This is the hand lever of a lockable outdoor swinghandle: it folds into a housing, lifts 35° on a 5 mm pin and then turns a shaft with 25 N m; locked, it takes 400 N outward at its tip, 122.5 mm from the pin. Measured from the pin's axis toward the tip, and to the front (+) or rear (-), the housing's pocket is 34.6 wide with its floor at -1, a 38 mm round well about the shaft with its floor at -11.5, and a 32.4 mm wide window from 67 to 126; two 12.4 mm screw posts reach into that window, centred 15.6 left of the middle at 89.4 and 15.6 right of it at 120.6, seen from the front with the hinge up; the shaft's head is 20 wide and 11 thick, with a 24 mm flange at -8. A 22 mm half cylinder sits at 102.5 with its face at +9.9 and an M5 cross hole at 116, -22.6; a 13 mm wide, 5.8 mm thick latch slides with its front at -3.9, held by a plate at -9.7 with two M4 screws 22.2 apart at 72.3; and a 31.5 mm long keyway cover must slide 29 mm along the lever. The lever also carries the cover's M4 x 9 ball plunger at 84.3, a seal with a 20.4 mm flange in front of the cylinder, the latch's 4.4 mm spring, one leg of the 1.5 mm wire spring that lifts it, and a 2 mm push-in tamper seal. We need 20,000 a year, proof against wire probing.

One piece has to hold lock, latch and hinge, so I cast it in zinc, drill, ream and tap it, and powder coat it.

It is 33.3 mm wide at its back, about 0.7 mm clear of the pocket on each side. Between lock and hinge it is a channel section with a 3 mm face and a middle rib, which carries the bending from the tip. The cheeks beside the shaft's head are about 6 mm thick, and a bevel under them lands on the flange at 35°.

The key opening is 17.8 mm, so the 22 mm cylinder sits behind a lip and can't be pulled forwards. A braced lug takes its cross screw. A closed skirt, 1.8 mm thick and doubled at the tip end, follows the window with 0.7 to 0.8 mm of gap and shuts out a wire. Two posts inside it guide the latch.

The side grooves are 60.5 mm long: the cover's length plus its travel. They need two slides in the die.

The part in FreeCAD (millimetres):

```python
"""Lever, as it lies shut: X across, Y from the tip toward the hinge, Z to the front. The pin's axis, the brief's datum, is at Y 137.5, Z 16.5."""

import math
import FreeCAD as App
import Part
from FreeCAD import Vector

DRAFT, CORE_DRAFT = 1, 2  # degrees, outside and inside
SHAFT_Y = 137.5
CAP_Y = SHAFT_Y - 105  # the door's openings for shaft and lock are 105 apart
LOCK_Y = 35  # the cylinder's axis
TIP_Y = 15  # centre of the lever's round tip
DISH_L = 165
LEDGE_Y, LEDGE_Z = 70.5, 12.6  # the catch hooks behind it
WINDOW_W = 32.4
WINDOW_Y = 11.5
WINDOW_R = 2.5
CAP_FOOT_D, CAP_FOOT_PITCH = 12.4, 15.6  # feet of the housing's two screw posts, which reach into the window
CAP_FEET = [(s * CAP_FOOT_PITCH, CAP_Y - s * CAP_FOOT_PITCH) for s in (1, -1)]
LEVER_W, LEVER_Z, LEVER_BACK, LEVER_WALL, LEVER_EDGE = 33, 30.5, 17, 3, 2
CROWN, BEND_Y, BEND_R = 100, 80, 340  # the face is crowned across, and falls away toward the head
GROOVE_Z, GROOVE_H, GROOVE_X = 26.7, 1.6, 15.5
FINGER_SLOPE = [(-2, 20), (12, LEVER_BACK)]  # Y, Z under the tip
PIN_D = 5
PIN_Z = 16.5
LIFT = 35
CHEEK_Z, CHEEK_Y, CHEEK_RAMP, CHEEK_R = 9.5, SHAFT_Y - 9, 7, 5
STOP_BEVEL = [(0, 0.25), (4, 0), (18, 0)]  # of the lifted lever: run along the shaft's flange, and height over it
TANG_ROOM_Y, TANG_ROOM_L, TANG_ROOF, CHANNEL_W, CHANNEL_PITCH, WEB = SHAFT_Y - 7, 17.5, 2.4, 8.5, 12.5, 2.5
KEY_HOLE_D, SEAT_D, TIE_Y, TIE_L = 17.8, 27.4, 22, 21
SKIRT_GAP, SKIRT_T, SKIRT_Z = 0.8, 1.8, 10  # the lock's case reaches through the housing's window
GUIDE_Z, GUIDE_L = LEDGE_Z + 0.2, 9  # the face that the catch slides on, and its two posts
GUIDE_Y = LEDGE_Y - SKIRT_GAP - GUIDE_L / 2
PLATE_Z = 6.8
PLATE_SCREW_X = 11.1
PLATE_TAP = 9.5
PLATE_DRILL = 16
PLUNGER_D, PLUNGER_L, PLUNGER_Y, PLUNGER_Z = 4, 9, 53.2, LEVER_Z - 0.05
LOCK_D = 22
LOCK_L = 42.5
LOCK_Z = 26.4
BIT_Z = LOCK_Z - 32.5
LOCK_PLAY = 0.3  # in its seat; the coat takes 0.16 of it
FIXING_Y, LUG_X, LUG_T, LUG_W, LUG_CHAMFER = LOCK_Y - 13.5, 10.4, 5, 13, 3  # its M5 cross hole, and the lever's lug for that screw
BRACE_X, BRACE_Y, BRACE_Z, BRACE_W, BRACE_L = -11.5, LOCK_Y - 3.5, 1, 5.4, 12  # braces that lug against a blow on the cylinder
CATCH_W = 13
SPRING_D = 4.4
SPRING_Y = 50.3
LIFT_PITCH = 1.6
LEG_DOWN, LEG_UP = 12, 10  # degrees by which the legs spread
LIFT_WRAP = 5.5 * 360 - LEG_DOWN - LEG_UP
LIFT_COIL_L = LIFT_PITCH * LIFT_WRAP / 360
LEG_SLOT_W = 4.4
LIP_FLANGE_D = 20.4
LIP_FLANGE_SEAT = 0.85
COVER_Y = 24
COVER_L = 31.5
COVER_TRAVEL = 29
SEAL_HOLE, SEAL_HOLE_D = (-13.5, 34), 2
FLANGE_Z = 8.5
TANG_W = 20
M5_CLEAR, M5_SINK = 5.5, 11.2  # clearance hole, and countersink for ISO 10642

X_AXIS, Z_AXIS = Vector(1, 0, 0), Vector(0, 0, 1)


def cone(d, z0, z1, x=0, y=0, draft=CORE_DRAFT):
    """A drafted boss or core pin, d across at z0, that widens toward z1."""
    height = abs(z1 - z0)
    base = Vector(x, y, z0)
    pin = Part.makeCone(
        d / 2, d / 2 + height * math.tan(math.radians(draft)), height, base, Vector(0, 0, z1 - z0)
    )
    return pin.rotated(base, Z_AXIS, 90)  # the seam lies along Y, where the ribs join


def polygon(points):
    """A flat face with these corners."""
    return Part.Face(Part.makePolygon([*points, points[0]]))


def arc_wire(arcs):
    """A closed wire of arcs (x, y, radius, start, end), with lines between them; radius 0 is a sharp corner."""
    runs = []
    for x, y, radius, start, end in arcs:
        angles = [math.radians(a) for a in (start, (start + end) / 2, end)]
        runs.append([Vector(x + radius * math.cos(a), y + radius * math.sin(a), 0) for a in angles])
    edges = []
    for run, following in zip(runs, runs[1:] + runs[:1]):
        if run[0].distanceToPoint(run[2]) > 1e-6:
            edges.append(Part.Arc(*run).toShape())
        if run[2].distanceToPoint(following[0]) > 1e-6:
            edges.append(Part.LineSegment(run[2], following[0]).toShape())
    return Part.Wire(edges)


def rounded(width, length, corner=0):
    """The outline of a rectangle, as a function of its growth all round."""

    def outline(grow):
        radius = corner + grow if corner else 0
        x, y = width / 2 + grow - radius, length / 2 + grow - radius
        return arc_wire([
            (x, -y, radius, -90, 0),
            (x, y, radius, 0, 90),
            (-x, y, radius, 90, 180),
            (-x, -y, radius, 180, 270),
        ])

    return outline


def flare(outline, z0, z1, x=0, y=0, draft=DRAFT):
    """A drafted solid that widens from z0 to z1, or narrows if draft is negative; outline(grow) is its section, grown by so much all round."""
    height = z1 - z0
    foot = outline(0)
    root = outline(height * math.tan(math.radians(draft)))
    foot.translate(Vector(x, y, z0))
    root.translate(Vector(x, y, z1))
    return Part.makeLoft([foot, root], True, True)


def rib(width, length, z0, z1, x=0, y=0, corner=0):
    """A rectangular rib that widens from z0 to z1."""
    return flare(rounded(width, length, corner), z0, z1, x, y)


def tapped_hole(d, pitch, tap, drill):
    """A blind thread that enters along +Z from the origin."""
    core = (d - pitch) / 2
    profile = [(0, 0), (d / 2, 0), (d / 2, tap), (core, tap), (core, drill), (0, drill + 0.6 * core)]
    return polygon([Vector(r, 0, z) for r, z in profile]).revolve(Vector(0, 0, 0), Z_AXIS, 360)


def lock_window(inset=0):
    """The outline of the window in the housing's floor, which passes round the housing's two screw posts."""
    (x, y), far = CAP_FEET[0], CAP_FEET[1][1]
    window_r = max(WINDOW_R - inset, 1)

    def outline(grow):
        gap, corner = inset - grow, window_r + grow
        radius = CAP_FOOT_D / 2 + 0.4 + gap
        # centres of the rounded corners
        side, foot, top = WINDOW_W / 2 - gap - corner, WINDOW_Y + gap + corner, LEDGE_Y - gap - corner
        rise = math.sqrt((radius + corner) ** 2 - (x - side) ** 2)
        turn = math.degrees(math.atan2(rise, x - side))
        return arc_wire([
            (x - radius - corner, foot, corner, 270, 360),
            (x, y, radius, 180, 180 - turn),
            (side, y + rise, corner, -turn, 0),
            (side, top, corner, 0, 90),
            (-side, top, corner, 90, 180),
            (-side, far + rise, corner, 180, 180 + turn),
            (-x, far, radius, turn, -turn),
            (-side, far - rise, corner, 180 - turn, 180),
            (-side, foot, corner, 180, 270),
        ])

    return outline


def crowned(top, width, back):
    """A section with the lever's crown, across the lever where its bend begins."""
    radius = CROWN + top - LEVER_Z
    edge = top - radius + math.sqrt(radius**2 - width**2 / 4)
    right, left = Vector(width / 2, BEND_Y, edge), Vector(-width / 2, BEND_Y, edge)
    crown = Part.Arc(right, Vector(0, BEND_Y, top), left).toShape()
    rest = Part.makePolygon([left, Vector(-width / 2, BEND_Y, back), Vector(width / 2, BEND_Y, back), right])
    return Part.Face(Part.Wire([crown, *rest.Edges]))


def under_face(depth):
    """All that lies so far or further behind the lever's face."""
    top, axis_z = LEVER_Z - depth, LEVER_Z - BEND_R
    section = crowned(top, LEVER_W + 4, 0)
    straight = section.extrude(Vector(0, -BEND_Y - 5, 0))
    bend = section.revolve(Vector(0, BEND_Y, axis_z), Vector(-1, 0, 0), 15)
    return straight.fuse(bend).removeSplitter()


def face_edges(part):
    """The edges between a crowned face and the sides."""

    def slope(face):
        u0, u1, v0, v1 = face.ParameterRange
        return abs(face.normalAt((u0 + u1) / 2, (v0 + v1) / 2).z)

    sides = [e for f in part.Faces if slope(f) < 0.1 for e in f.Edges]
    face = [e for f in part.Faces if slope(f) > 0.9 for e in f.Edges if e.CenterOfMass.z > LEVER_BACK]
    return [e for e in face if any(e.isSame(side) for side in sides)]


def lever_form():
    """The lever's face and sides, before its back is shaped."""

    def outline(grow):
        radius = (LEVER_W + 0.3) / 2 + grow
        return arc_wire([(0, TIP_Y, radius, 180, 360), (0, SHAFT_Y, radius, 0, 180)])

    front = flare(outline, LEVER_BACK, LEVER_BACK + LEVER_Z, draft=-DRAFT)
    form = front.fuse(front.mirror(Vector(0, 0, LEVER_BACK), Z_AXIS)).common(under_face(0))
    return form.makeFillet(LEVER_EDGE, face_edges(form))


def behind_lever(reach=20):
    """All behind the lever's back: the finger slope at its tip, the cheeks, and the bevel that stops the lift."""
    pin = App.Placement(Vector(SHAFT_Y, PIN_Z, 0), App.Rotation(Z_AXIS, LIFT))
    bevel = [pin.multVec(Vector(run, FLANGE_Z - PIN_Z + relief, 0)) for run, relief in STOP_BEVEL]
    heel, sole, toe = [(p.x, p.y) for p in bevel]
    back = [(-reach, FINGER_SLOPE[0][1]), *FINGER_SLOPE, (CHEEK_Y, LEVER_BACK), (CHEEK_Y + CHEEK_RAMP, heel[1]), heel, sole, toe, (DISH_L + reach, toe[1])]
    half = LEVER_W / 2 + reach
    outline = [*back[::-1], (-reach, -reach - 10), (DISH_L + reach, -reach - 10)]
    behind = polygon([Vector(-half, y, z) for y, z in outline]).extrude(Vector(2 * half, 0, 0))
    cheek = Vector(0, CHEEK_Y, LEVER_BACK)
    edge = min(behind.Edges, key=lambda e: e.CenterOfMass.distanceToPoint(cheek))
    return behind.makeFillet(CHEEK_R, [edge])


def lever_room(outline, wall, corner, x=0, y=0):
    """A hollow in the lever's back, which leaves that wall under its face."""
    room = flare(outline, CHEEK_Z, CHEEK_Z + LEVER_Z, x, y, draft=-1.2).common(under_face(wall))
    return room.makeFillet(corner, face_edges(room))


def lever_rooms():
    """Two channels beside a rib, room round the lock, room for the shaft's head, and a slot for the lift spring's leg."""
    inside = LEVER_W - 2 * LEVER_WALL + 1
    channel_l = TANG_ROOM_Y - WEB - LEDGE_Y
    channel = rounded(CHANNEL_W, channel_l, 1.5)

    def lock(grow):
        half, end = inside / 2 + grow, LEDGE_Y - LEVER_WALL + grow
        return arc_wire([(0, TIP_Y, half, 180, 360), (half, end, 0, 0, 0), (-half, end, 0, 0, 0)])

    head = rounded(TANG_W + 0.9, TANG_ROOM_L, 1.5)
    slot = rounded(LEG_SLOT_W, 3 * WEB, 1)
    return [
        *[lever_room(channel, LEVER_WALL, 0.8, x, LEDGE_Y + channel_l / 2) for x in (-CHANNEL_PITCH / 2, CHANNEL_PITCH / 2)],
        lever_room(lock, LEVER_WALL, 0.8),
        lever_room(head, TANG_ROOF, 0.4, y=TANG_ROOM_Y + TANG_ROOM_L / 2),
        lever_room(slot, TANG_ROOF + 0.3, 0.4, LIFT_COIL_L / 2 + 0.3, TANG_ROOM_Y - WEB / 2),
    ]


def lever_grooves(reach=3):
    z = GROOVE_Z - GROOVE_H / 2
    groove = Part.makeBox(reach, COVER_L + COVER_TRAVEL, GROOVE_H, Vector(GROOVE_X, COVER_Y, z))
    # the barb of a push-in tamper seal catches here
    barb_w, barb_l = 2 * SEAL_HOLE_D + 0.6, 2 * SEAL_HOLE_D
    barb = Part.makeBox(
        barb_w, barb_l, GROOVE_H, Vector(SEAL_HOLE[0] - 1 - barb_w / 2, SEAL_HOLE[1] - barb_l / 2, z)
    )
    return groove.mirror(Vector(0, 0, 0), X_AXIS).fuse(barb).fuse(groove)


def lever_openings():
    """Key opening, and the hole for a tamper seal."""
    return [cone(KEY_HOLE_D, LOCK_Z + LIP_FLANGE_SEAT, LEVER_Z + 1, y=LOCK_Y), cone(SEAL_HOLE_D, GROOVE_Z + GROOVE_H / 2, LEVER_Z, *SEAL_HOLE)]


def lock_case(root):
    """A closed skirt round cylinder and catch, which leaves a wire no way in; with the cylinder's seat and the catch's guides."""
    shoulder, way = GUIDE_Y - GUIDE_L / 2, CATCH_W + 0.5
    notch = WINDOW_Y + SKIRT_GAP + 2 * SKIRT_T
    skirt = flare(lock_window(SKIRT_GAP), PLATE_Z, root)
    hollow = flare(lock_window(SKIRT_GAP + SKIRT_T), PLATE_Z, root, draft=-DRAFT)
    hollow = hollow.cut(rib(LEVER_W, notch, PLATE_Z, root, y=notch / 2))  # twice as thick at the tip end
    for x in (PLATE_SCREW_X, -PLATE_SCREW_X):
        # posts that guide the catch
        hollow = hollow.cut(rib(2 * PLATE_SCREW_X - way, GUIDE_L, PLATE_Z, root, x, GUIDE_Y, 0.01))
    hollow = (
        hollow.cut(cone(SEAT_D, GUIDE_Z, root, y=LOCK_Y, draft=DRAFT))
        .cut(cone(2 * PLUNGER_D, GUIDE_Z, root, y=PLUNGER_Y, draft=DRAFT))
        .cut(rib(LEVER_W, TIE_L, GUIDE_Z, root, y=TIE_Y + TIE_L / 2))  # ties the seat to the skirt
        .cut(rib(WEB, LEDGE_Y - TIE_Y, GUIDE_Z, root, y=(TIE_Y + LEDGE_Y) / 2))  # keeps the spring in line
    )
    # the posts stand beyond the skirt
    step = flare(rounded(LEVER_W, shoulder), PLATE_Z, SKIRT_Z, y=shoulder / 2, draft=-DRAFT)
    # the way of the catch's nose
    nose = flare(rounded(way, 2 * LEVER_W), PLATE_Z, GUIDE_Z, y=shoulder, draft=-DRAFT)
    return skirt.cut(hollow).cut(step).cut(nose)


def fixing_lug(root):
    """The lug for the cylinder's screw."""
    lug_end, side = BIT_Z - LUG_W / 2, FIXING_Y - LUG_W / 2
    corner = polygon([
        Vector(-LEVER_W / 2, side - LUG_CHAMFER, lug_end - LUG_CHAMFER),
        Vector(-LEVER_W / 2, side + 2 * LUG_CHAMFER, lug_end - LUG_CHAMFER),
        Vector(-LEVER_W / 2, side - LUG_CHAMFER, lug_end + 2 * LUG_CHAMFER),
    ]).extrude(Vector(LEVER_W / 2, 0, 0))
    return rib(LUG_T, LUG_W, lug_end, root, LUG_T / 2 - LUG_X, FIXING_Y, 1).cut(corner)  # swings clear of the window


def lever_casting():
    root = LEVER_Z - LEVER_WALL + 0.3
    lever = lever_form().cut(behind_lever())
    for room in lever_rooms():
        lever = lever.cut(room)
    lever = (
        lever.fuse(lock_case(root))
        # seat of the catch's spring, lug for the cylinder's screw and its brace
        .fuse(rib(SPRING_D, LEVER_WALL, PLATE_Z, root, y=SPRING_Y - LEVER_WALL / 2))
        .fuse(fixing_lug(root))
        .fuse(rib(BRACE_W, BRACE_L, BRACE_Z, root, BRACE_X, BRACE_Y, 1))
        .removeSplitter()
        .cut(cone(LOCK_D + LOCK_PLAY, LOCK_Z, LOCK_Z - LOCK_L, y=LOCK_Y, draft=DRAFT))
        .cut(cone(LIP_FLANGE_D + 0.3, LOCK_Z + LIP_FLANGE_SEAT, LOCK_Z, y=LOCK_Y))
        .cut(cone(PLUNGER_D + 0.4, PLUNGER_Z - PLUNGER_L, GUIDE_Z, y=PLUNGER_Y))
    )
    for opening in lever_openings():
        lever = lever.cut(opening)
    return lever.cut(lever_grooves())


pin_hole = Part.makeCylinder((PIN_D + 0.1) / 2, 2 * LEVER_W, Vector(-LEVER_W, SHAFT_Y, PIN_Z), X_AXIS)
plunger_hole = Part.makeCylinder(
    PLUNGER_D / 2, PLUNGER_L + 2, Vector(0, PLUNGER_Y, LEVER_Z - PLUNGER_L - 1)  # M4
)
plate_hole = tapped_hole(4, 0.7, PLATE_TAP, PLATE_DRILL)
# countersunk at 90 degrees, and open outward through the lug's draft
fixing_profile = [
    (-LUG_T, 0),
    (LUG_X, 0),
    (LUG_X, M5_CLEAR / 2),
    ((M5_SINK - M5_CLEAR) / 2, M5_CLEAR / 2),
    (0, M5_SINK / 2),
    (-LUG_T, M5_SINK / 2),
]
fixing_hole = polygon([Vector(x - LUG_X, FIXING_Y + r, BIT_Z) for x, r in fixing_profile]).revolve(
    Vector(-LUG_X, FIXING_Y, BIT_Z), X_AXIS, 360
)

result = (
    lever_casting()
    .cut(pin_hole)
    .cut(plunger_hole)
    .cut(plate_hole.translated(Vector(PLATE_SCREW_X, GUIDE_Y, PLATE_Z)))
    .cut(plate_hole.translated(Vector(-PLATE_SCREW_X, GUIDE_Y, PLATE_Z)))
    .cut(fixing_hole)
    .removeSplitter()
)
Part.show(result)
```
